- Forearm of a robot, from elbow to wrist; 400 a year.
- Datum: the elbow axis (x forward, y left, z up).
- Elbow reducer: on face y −125, body 260 mm, 24 M10 on a 288 mm circle. Its motor, 190 mm square with a 130 mm pilot, sits opposite on y 95.
- Wrist: on face x 720, centre z −41. Spigot 176 mm, 12 M8 on 198 mm. A 120 mm square motor, 215 mm long, reaches back from it inside.
- Two wrist motors, 120 mm square with 95 mm pilots, on the rear face x −190 at z 37 and −119. Their 30 mm shafts run straight to the wrist. The upper one crosses over the elbow reducer's 48 mm input shaft, which is waisted to 36 mm there.
- A cable elbow and a 62 mm conduit clamp go on top, near x 235.
- Six leads, 7 to 14 mm thick, go out to the elbow motor and the two rear motors through a 32 mm hole with a rubber ring, on the left at x −158, z −41.
- Load at the wrist face: 2.8 kN down and 2.3 kN m.
- The elbow turns −120° to 155° and needs stops at 190 mm radius.
- Coolant: IP65. Castings can't be heat-treated.

Every kilogram here loads the elbow and shoulder, so the forearm is a closed tube in A356, cast in sand round a core. Its wall is 12 mm.

Untreated A356 is soft, but the tube is large. At x 260 the bending is about 3.6 kN m and the section about 197 × 261 mm, which gives about 8 MPa. That leaves a wide margin for acceleration.

The body is tall at the rear, where the two motors sit one above the other, and becomes round at the wrist. Inside there is room for both shafts and for the front motor.

Across the elbow runs a 320 mm barrel with the reducer's seat at one end and the motor's at the other, both bored on one axis. The reducer's pilot is 26 mm deep. Two webbed bosses on the barrel take the stop pins.

One raised pad on top serves both the cable elbow and the clamp, so a single milled face is enough. The casting is milled from five sides and drilled in a jig.

For IP65, the leads and the open threads are sealed at assembly. Six round leads would leave gaps in a plain rubber ring, so the ring in the 32 mm hole is cast in place: a stiff two-part polyurethane compound is pressed in round each lead and cures to rubber. The leads fill about half of the hole, so the compound gets between them, and none of them moves against the housing. To change a lead, the ring has to be cut out and cast again. The threads for the elbow motor and the two rear motors go right through the wall, and the clamp's inner hole leaves about 1 mm over the core, less than the drill's point. Coolant could creep in along them, so these 13 screws are fitted with thread sealant.

CAD program (FreeCAD, mm):

```python
"""Arm housing."""

import math
import FreeCAD as App
import Part
from FreeCAD import Vector

FOREARM_L = 1200
FOREARM_DROP = 41
LIMITS = {"A3": (-120, 155)}
STOCK = 3  # left on cast faces for machining
A3_BUFFER_R = 190
STOP_BUFFER_D = 40
STOP_BUFFER_L = 36
STOP_PIN_D, STOP_PIN_IN, STOP_BOSS_R = 30, 70, 30
A3_LUG = 197
LUG_W = 36
OVERRUN = 2
HEAD_FACE = -160
ARM_BACK, ARM_FRONT, ARM_R, ARM_MOUTH, ARM_WALL = -190, 720, 110, 88, 12
ARM_ROWS = [(ARM_BACK - STOCK, -72, 72, -188, 106, 6, -41), (-100, -86, 75, -187, 120, 4.2, -34), (0, -98, 80, -176, 130, 3.1, -22), (130, -103, 85, -160, 126, 2.5, -16),
            (260, -105, 92, -153, 108, 2.2, -23), (420, -107, 101, -151, 87, 2.05, -33), (580, -108, 107, -150, 73, 2, -39), (700, -109, 109, -150, 68, 2, -41)]
ARM_PAD_ROWS = [(10, 210, 150, 60), (70, 124, 180, 34), (119, 80, 198, 12)]  # z, length, width, corner
BARREL_R, BARREL_Y, BARREL_BACK = 160, -125, 95
ARM_PAD, DRESS_Y, INLET_Y, INLET_D, OUTLET = (235, -5, 116), 34, -62, 44, (-158, -41)
WRIST_MODULE = 2
WRIST_PINION = 18
WRIST_WHEEL = 60
SHAFT_OFFSET = WRIST_MODULE * (WRIST_PINION + WRIST_WHEEL) / 2
PLATE_X = ARM_FRONT - FOREARM_L
PLATE_T = 45
CASE_L = 120
DRESS_D = 62
X, Y, Z = Vector(1, 0, 0), Vector(0, 1, 0), Vector(0, 0, 1)
THREAD_PITCH = {4: 0.7, 5: 0.8, 6: 1, 8: 1.25, 10: 1.5, 12: 1.75, 16: 2, 20: 2.5, 24: 3}


def facing(origin, normal):
    """A frame on a face, with z out of it."""
    x_dir = Y if abs(normal.x) > 0.9 else X
    return App.Placement(Vector(*origin), App.Rotation(x_dir, normal.cross(x_dir), normal, "ZXY"))


def shifted(at, x, y, z=0):
    return at * App.Placement(Vector(x, y, z), App.Rotation())


def placed(shape, at):
    return shape.transformed(at.toMatrix())


def polar(r, angle):
    return r * math.cos(math.radians(angle)), r * math.sin(math.radians(angle))


def circle_of(d, count, start=0):
    return [polar(d / 2, start + 360 * k / count) for k in range(count)]


along_x = lambda x, z=0, way=X: facing((x, 0, z), way)
along_y = lambda y, x=0, z=0, way=-Y: facing((x, y, z), way)
level = lambda z, x=0, y=0, way=Z: facing((x, y, z), way)
behind = lambda at, z: shifted(at, 0, 0, -z)
flipped = lambda at: at * App.Placement(Vector(), App.Rotation(X, 180))


def tapped(at, points, d, depth):
    """Tapped holes from the face `at` inward."""
    pitch = THREAD_PITCH[d]
    core = round(d - pitch + 0.01, 1)
    tool = Part.makeCylinder(d / 2, depth, Vector(0, 0, -depth))
    tool = tool.fuse(Part.makeCylinder(core / 2, 2 * pitch, Vector(0, 0, -depth - 2 * pitch)))
    return [placed(tool, shifted(at, *p)) for p in points]


def threads(at, points, d, length, grip):
    """The threads of a pattern of screws: heads on the face `at`, through `grip` of work."""
    return tapped(behind(at, grip), points, d, length - grip + 2 * THREAD_PITCH[d])


def stop_pin_hole(at):
    """A reamed hole that ends in the drill's point."""
    tip = 0.3 * STOP_PIN_D
    tool = Part.makeCylinder(STOP_PIN_D / 2, STOP_PIN_IN, Vector(0, 0, -STOP_PIN_IN))
    tool = tool.fuse(Part.makeCone(0, STOP_PIN_D / 2, tip, Vector(0, 0, -STOP_PIN_IN - tip)))
    return placed(tool, at)


def bore(at, d, depth, inner=0):
    """A round cut that rises `depth` from its floor `at`; a ring if it has an inner diameter."""
    tool = Part.makeCylinder(d / 2, depth)
    if inner:
        tool = tool.cut(Part.makeCylinder(inner / 2, depth))
    return placed(tool, at)


def rounded(x, y, z, length, width, corner):
    """The outline of a rounded rectangle round (x, y, z)."""
    arcs = []
    for i, j, start in ((1, -1, 270), (1, 1, 0), (-1, 1, 90), (-1, -1, 180)):
        centre = Vector(x + i * (length / 2 - corner), y + j * (width / 2 - corner), z)
        arcs.append([centre + Vector(*polar(corner, start + turn), 0) for turn in (0, 45, 90)])
    edges = []
    for k, arc in enumerate(arcs):
        edges.append(Part.LineSegment(arcs[k - 1][2], arc[0]).toShape())
        edges.append(Part.Arc(*arc).toShape())
    return Part.Wire(edges)


def flat(at, w, h, depth):
    """A milled face, w x h, with the cutter's corners."""
    return placed(Part.Face(rounded(0, 0, 0, w, h, 10)).extrude(Vector(0, 0, depth)), at)


def drum(at, r, length, edge=0):
    """A cylinder that rises from `at`, with rounded edges."""
    solid = Part.makeCylinder(r, length)
    if edge:
        solid = solid.makeFillet(edge, [e for e in solid.Edges if isinstance(e.Curve, Part.Circle)])
    return placed(solid, at)


def belt(y, a, ra, b, rb):
    """The face round two circles, in the x-z plane at y."""
    way = math.degrees(math.atan2(b[1] - a[1], b[0] - a[0]))
    side = math.degrees(math.acos((ra - rb) / math.hypot(b[0] - a[0], b[1] - a[1])))

    def on(c, r, angle):
        u, v = polar(r, way + angle)
        return Vector(c[0] + u, y, c[1] + v)

    return Part.Face(Part.Wire([
        Part.Arc(on(a, ra, side), on(a, ra, 180), on(a, ra, -side)).toShape(),
        Part.LineSegment(on(a, ra, -side), on(b, rb, -side)).toShape(),
        Part.Arc(on(b, rb, -side), on(b, rb, 0), on(b, rb, side)).toShape(),
        Part.LineSegment(on(b, rb, side), on(a, ra, side)).toShape(),
    ]))


def turned(profile):
    """A solid of revolution about z through (radius, z) points."""
    points = [Vector(r, 0, z) for r, z in profile]
    return Part.Face(Part.makePolygon(points + points[:1])).revolve(Vector(), Z, 360)


def spline(points, first, last):
    """A cubic spline through points at parameters 0, 1, 2..., with the given end derivatives."""
    count = len(points)
    inside = range(1, count - 1)
    slopes = [first] + [Vector() for _ in inside] + [last]
    for _ in range(40):  # each sweep brings the slopes closer to an even curvature
        for i in inside:
            slopes[i] = ((points[i + 1] - points[i - 1]) * 3 - slopes[i - 1] - slopes[i + 1]) * 0.25
    poles = [points[0], points[0] + first * (1 / 3)]
    for i in inside:
        bend = (points[i + 1] - points[i]) * 3 - slopes[i] * 2 - slopes[i + 1]
        poles.append(points[i] - bend * (1 / 3))
    poles += [points[-1] - last * (1 / 3), points[-1]]
    curve = Part.BSplineCurve()
    curve.buildFromPolesMultsKnots(poles, [4] + [1] * (count - 2) + [4], [float(k) for k in range(count)], False, 3)
    return curve.toShape()


def section(x, y0, y1, z0, z1, n, mid):
    """The outline across X at x: y0 to y1 wide at height mid, z0 to z1 high. n: 2 an ellipse, 6 nearly square."""
    y, half, edges = (y0 + y1) / 2, (y1 - y0) / 2, []
    for high in (z1 - mid, z0 - mid):
        fine = []
        for k in range(401):
            t = k * math.pi / 400
            rise = abs(math.sin(t)) ** (2 / n) if 0 < k < 400 else 0
            fine.append(Vector(x, y + half * math.copysign(abs(math.cos(t)) ** (2 / n), math.cos(t)), mid + high * rise))
        run = [0]
        for a, b in zip(fine, fine[1:]):
            run.append(run[-1] + (b - a).Length)
        points, i = [fine[0]], 0
        for k in range(1, 16):
            s = run[-1] * k / 16
            while run[i + 1] <= s:
                i += 1
            points.append(fine[i] + (fine[i + 1] - fine[i]) * ((s - run[i]) / (run[i + 1] - run[i])))
        points.append(fine[-1])
        way = Vector(0, 0, math.copysign(run[-1] / 16, high))
        edges.append(spline(points, way, way * -1))
    return Part.Wire(edges)


def even(rows, count=16):
    """Rows at even steps, on curves that pass through the given ones and never overshoot them."""
    steps = [b[0] - a[0] for a, b in zip(rows, rows[1:])]
    rates = [[(v - u) / h for u, v in zip(a, b)] for a, b, h in zip(rows, rows[1:], steps)]
    slopes = [rates[0], *([2 * p * q / (p + q) if p * q > 0 else 0 for p, q in zip(a, b)] for a, b in zip(rates, rates[1:])), rates[-1]]
    out = []
    for i in range(count):
        s, k = i * sum(steps) / (count - 1), 0
        while k < len(steps) - 1 and s > steps[k]:
            s, k = s - steps[k], k + 1
        t, h = s / steps[k], steps[k]
        out.append([(1 + 2 * t) * (1 - t) ** 2 * a + t * (1 - t) ** 2 * h * p + t * t * (3 - 2 * t) * b + t * t * (t - 1) * h * q
                    for a, b, p, q in zip(rows[k], rows[k + 1], slopes[k], slopes[k + 1])])
    return out


def body(rows, wall=0):
    """A smooth solid along X through rows (x, y0, y1, z0, z1, n, mid); with a wall, the room inside it."""
    wires = [section(x, y0 + wall, y1 - wall, z0 + wall, z1 - wall, n, mid) for x, y0, y1, z0, z1, n, mid in even(rows)]
    return Part.makeLoft(wires, True, False, False, 8)


def stacked(rows, x=0, y=0):
    """A loft up through rounded rectangles (z, length, width, corner)."""
    return Part.makeLoft([rounded(x, y, z, length, width, corner) for z, length, width, corner in rows], True, False, False, 8)


BIG_MOTOR = {"pilot": 130, "pcd": 215, "screw": 12}
SMALL_MOTOR = {"pilot": 95, "pcd": 130, "screw": 8}
A3_GEAR = {"body_d": 260, "flange": (18, 40)}  # flange: its two faces, behind the output face
A4_GEAR = {"flange": (14, 32)}
CENTRE = App.Placement(Vector(FOREARM_L, 0, -FOREARM_DROP), App.Rotation())
A3_AT = along_y(BARREL_Y - A3_GEAR["flange"][1])
A3_MOTOR_AT = along_y(BARREL_BACK) * App.Placement(Vector(), App.Rotation(Z, 180))
A4_AT = along_x(PLATE_X + PLATE_T + CASE_L + A4_GEAR["flange"][1])
A4_MOTOR_AT, A5_MOTOR_AT = (along_x(ARM_BACK, way * SHAFT_OFFSET - FOREARM_DROP) for way in (1, -1))
A3_CASE_SCREWS = threads(behind(A3_AT, A3_GEAR["flange"][0]), circle_of(288, 24, 7.5), 10, 45, 22)
A4_CASE_SCREWS = threads(CENTRE * behind(A4_AT, A4_GEAR["flange"][0]), circle_of(198, 12, 15), 8, 200, 18 + CASE_L + PLATE_T)
ARM_CLAMP, INLET_AT, OUTLET_AT = level(ARM_PAD[2], ARM_PAD[0], DRESS_Y), level(ARM_PAD[2], ARM_PAD[0], INLET_Y), along_y(72, *OUTLET, Y)
CLAMP_SCREWS = threads(ARM_CLAMP * level(10), [(0, -DRESS_D / 2 - 17), (0, DRESS_D / 2 + 17)], 8, 20, 10)
INLET_SCREWS = threads(behind(INLET_AT, -8), [(28, -26), (28, 26)], 6, 20, 8)


def buffer_places(r, y, lug, limits, way):
    """Where the two buffers stand that a stop lug meets just past the ends of its range."""
    touch = math.degrees(math.asin((LUG_W + STOP_BUFFER_D) / 2 / r)) + OVERRUN
    ends = sorted(lug + way * v for v in limits)
    return [along_y(y, *polar(r, -a)) for a in (ends[0] - touch, ends[1] + touch)]


A3_BUFFERS = buffer_places(A3_BUFFER_R, HEAD_FACE + STOP_BUFFER_L + 4, A3_LUG, LIMITS["A3"], -1)


def stop_boss(at, root, root_r, back):
    """The boss of a stop pin, and its web toward the joint's axis; the web begins `back` behind the boss's face."""
    x, y, z = at.Base.x, at.Base.y, at.Base.z
    reach = math.hypot(x, z)
    foot = (x / reach * root, z / reach * root)
    boss = drum(behind(at, STOP_PIN_IN + 14), STOP_BOSS_R, STOP_PIN_IN + 14 + STOCK, 2)
    web = belt(y + STOP_PIN_IN + 10, foot, root_r, (x, z), STOP_BOSS_R - 2).extrude(Vector(0, -(STOP_PIN_IN + 10 - back), 0))
    return boss.fuse(web).removeSplitter()


def motor_seat(at, motor, wall):
    return bore(flipped(behind(at, -wall - 1)), motor["pilot"], wall + 1, motor["pilot"] - 12)


def motor_threads(at, motor, depth):
    return tapped(flipped(at), circle_of(motor["pcd"], 4, 45), motor["screw"], depth)


ON_A4 = lambda x, z=0: along_x(x, z - FOREARM_DROP)


def arm_casting():
    arm = body(ARM_ROWS)
    for solid in (
        drum(along_y(BARREL_BACK - 8), BARREL_R, BARREL_BACK - 8 - BARREL_Y + STOCK, 2.5),
        drum(along_y(BARREL_BACK + STOCK), 138, 20),
        drum(ON_A4(ARM_FRONT - 30), ARM_R, 30 + STOCK),
        stacked(ARM_PAD_ROWS, *ARM_PAD[:2]),
    ):
        arm = arm.fuse(solid).removeSplitter()
    arm = arm.cut(body([(ARM_BACK + 22, -74, 72, -188, 108, 6, -41), *ARM_ROWS[1:-1], (684, *ARM_ROWS[-1][1:])], ARM_WALL))
    arm = arm.fuse([stop_boss(at, BARREL_R - 22, 40, 2) for at in A3_BUFFERS]).removeSplitter()
    seat, y = A3_GEAR["body_d"] / 2 - STOCK, -BARREL_Y
    pilot = BIG_MOTOR["pilot"] / 2 - STOCK
    room = turned([(0, y + 10), (seat, y + 10), (seat, y - 20), (seat + 5, y - 26), (seat + 5, y - 50), (seat + 17, y - 62), (seat + 17, 34 - BARREL_BACK), (seat + 5, 22 - BARREL_BACK),
                   (pilot, 22 - BARREL_BACK), (pilot, -BARREL_BACK - 10), (0, -BARREL_BACK - 10)])
    arm = arm.cut(placed(room, along_y(0)))
    arm = arm.cut([drum(ON_A4(660), ARM_MOUTH - STOCK, 80), drum(behind(INLET_AT, 110), INLET_D / 2, 120), drum(behind(OUTLET_AT, 34), 16, 60)])
    for z in (SHAFT_OFFSET, -SHAFT_OFFSET):
        arm = arm.cut([drum(ON_A4(ARM_BACK - 10, z), SMALL_MOTOR["pilot"] / 2 - STOCK, 40), drum(ON_A4(660, z), 18, 80)])
    return arm.removeSplitter()


ARM_FACES = [
    bore(along_y(BARREL_Y), 2 * BARREL_R + 4, STOCK + 1, A3_GEAR["body_d"] - 20), bore(along_y(BARREL_Y + 26), A3_GEAR["body_d"], 26, A3_GEAR["body_d"] - 20),
    *(bore(at, 2 * STOP_BOSS_R + 4, STOCK + 6) for at in A3_BUFFERS),
    bore(flipped(A3_MOTOR_AT), 286, STOCK + 2, BIG_MOTOR["pilot"] - 20), motor_seat(A3_MOTOR_AT, BIG_MOTOR, 22),
    flat(along_x(ARM_BACK, -FOREARM_DROP, -X), 160, 330, STOCK + 2), *(motor_seat(at, SMALL_MOTOR, 22) for at in (A4_MOTOR_AT, A5_MOTOR_AT)),
    bore(ON_A4(ARM_FRONT), 2 * ARM_R + 10, STOCK + 2, 2 * ARM_MOUTH - 20), bore(ON_A4(ARM_FRONT - 40), 2 * ARM_MOUTH, 40, 2 * ARM_MOUTH - 20),
    flat(level(ARM_PAD[2], *ARM_PAD[:2]), 84, 214, STOCK + 4),
]
ARM_HOLES = [
    *INLET_SCREWS, *A3_CASE_SCREWS,
    *motor_threads(A3_MOTOR_AT, BIG_MOTOR, 23), *motor_threads(A4_MOTOR_AT, SMALL_MOTOR, 23), *motor_threads(A5_MOTOR_AT, SMALL_MOTOR, 23),  # the motors' threads go through the wall, and get thread sealant
    *A4_CASE_SCREWS, *map(stop_pin_hole, A3_BUFFERS), *CLAMP_SCREWS,
]

arm = arm_casting()
arm = arm.cut(ARM_FACES).removeSplitter()
arm = arm.cut(ARM_HOLES).removeSplitter()

result = arm
Part.show(result)
```
